A robot mower's battery, 74 x 132 x 42 mm and 0.76 kg, is changed from below through a shaft in the sealed chassis floor; this part closes the shaft, carries the pack over bumps and keeps out hose jets. From the shaft's centre at the floor's underside, the opening is 86.5 x 136.9 mm with corner radii of 8.45 mm for the first 3.9 mm up and 82.8 x 133.2 mm with radii of 6.6 mm above, the pack's underside must sit 6 mm up with its middle 3.8 mm to the rear, and the 8 mm ahead of the pack must stay free for its plug and leads above 14 mm. M4 threaded inserts lie 30.8 mm behind and 29.2 mm ahead of the centre, 80 mm to each side. Keep everything within 10 mm below the floor; 50,000 a year.

Two jobs meet here, a seal and a shelf. A flat gasket would open wherever the flange bows between screws, so I seal sideways. A spigot enters the shaft and carries an O-ring of 3 mm cord in the 2.35 mm gap to the wider part of the opening. The 22% squeeze then doesn't depend on screw torque.

Inside the spigot, crossed ribs 2.2 mm thick end 6 mm up and carry the pack. One taller rib stands just ahead of it and stops it sliding onto its plug. It ends 13 mm up, under the leads.

The flange is 3.2 mm thick, with four ears for M4 screws, which the metal inserts let a dealer undo many times. Injection-moulded PC-ABS suits it: tough against knocks from the lawn, and stable enough to keep the seal's gap.

CAD program (CadQuery, mm):

```python
"""Battery hatch. It carries the battery on its ribs, and its spigot carries the O-ring.

x runs forward, y to the left, z up; the origin lies 84.2 mm ahead of the shaft's centre and 95 mm below the floor's underside.
"""

import math
import cadquery as cq

CLEAR = 4.4
SIDES = (-1, 1)  # right, left
REAR_FLOOR = 95
BATTERY_X, BATTERY = -88, (74, 132, 42)
BATTERY_Z = REAR_FLOOR + 6
BAY = [(-125.4, 66.4, 6.4), (-43, 66.4, 6.4)]
HATCH_SCREWS, HATCH_T, HATCH_PLAY = [(-115, 80), (-55, 80)], 3.2, 0.3


def both(places):
    """Each place, and its twin on the other side."""
    return [(x, side * y) for x, y in places for side in SIDES]


def lean(height, draft):
    return abs(height) * math.tan(math.radians(draft))


def rounded(length, width, r=0.0, inset=0.0):
    """A rectangle with corners of radius r, moved in by inset."""
    outline = cq.Sketch().rect(length - 2 * inset, width - 2 * inset)
    return outline.vertices().fillet(r - inset) if r else outline


def prism(at, length, width, r, start, end):
    """A rounded rectangle centred on at, drawn between two rows of (height, inset)."""
    (z0, inset0), (z1, inset1) = start, end
    return (
        cq.Workplane("XY", origin=(at[0], at[1], z0))
        .placeSketch(
            rounded(length, width, r, inset0),
            rounded(length, width, r, inset1).moved(cq.Location(cq.Vector(0, 0, z1 - z0))),
        )
        .loft(ruled=True)
    )


def block(x0, x1, y0, y1, z0, z1, r=0.0, draft=1.0):
    at = ((x0 + x1) / 2, (y0 + y1) / 2)
    return prism(at, abs(x1 - x0), abs(y1 - y0), r, (z0, 0), (z1, lean(z1 - z0, draft)))


def rib(at, length, width, z0, z1, draft=0.55):
    """A rib centred on at, with its root at z0."""
    return prism(at, length, width, 0, (z0, 0), (z1, lean(z1 - z0, draft)))


def bay(start, end):
    """The battery bay's outline, between two rows of (height, how far it is widened)."""
    (x0, y, r), (x1, _, _) = BAY
    return prism(((x0 + x1) / 2, 0), x1 - x0, 2 * y, r, (start[0], -start[1]), (end[0], -end[1]))


under, front = REAR_FLOOR - HATCH_T, BATTERY_X + BATTERY[0] / 2 + 1.7

room = bay((REAR_FLOOR, -HATCH_PLAY - 2.6), (BATTERY_Z + 1, -HATCH_PLAY - 2.4))
for x in (-107, -88, -69):
    room = room.cut(rib((x, 0), 2.2, 140, under, BATTERY_Z))
for y in (-22, 22):
    room = room.cut(rib((-85, y), 90, 2.2, under, BATTERY_Z))

hatch = bay((REAR_FLOOR, 6), (under, 5.95))
for x, y in both(HATCH_SCREWS):
    hatch = hatch.union(
        block(x - 6.5, x + 6.5, math.copysign(60, y), y + math.copysign(6.5, y), REAR_FLOOR, under, 6)
    )
hatch = (
    hatch.union(bay((REAR_FLOOR - 1, -HATCH_PLAY + 0.03), (BATTERY_Z, -HATCH_PLAY - 0.04)))
    .cut(room)
    .union(rib((front, 0), 2.4, 100, REAR_FLOOR - 1, BATTERY_Z + 7))  # keeps the battery back
    .cut(
        cq.Workplane("XY", origin=(0, 0, under))
        .pushPoints(both(HATCH_SCREWS))
        .circle(CLEAR / 2)
        .extrude(HATCH_T)
    )
)

result = hatch
```
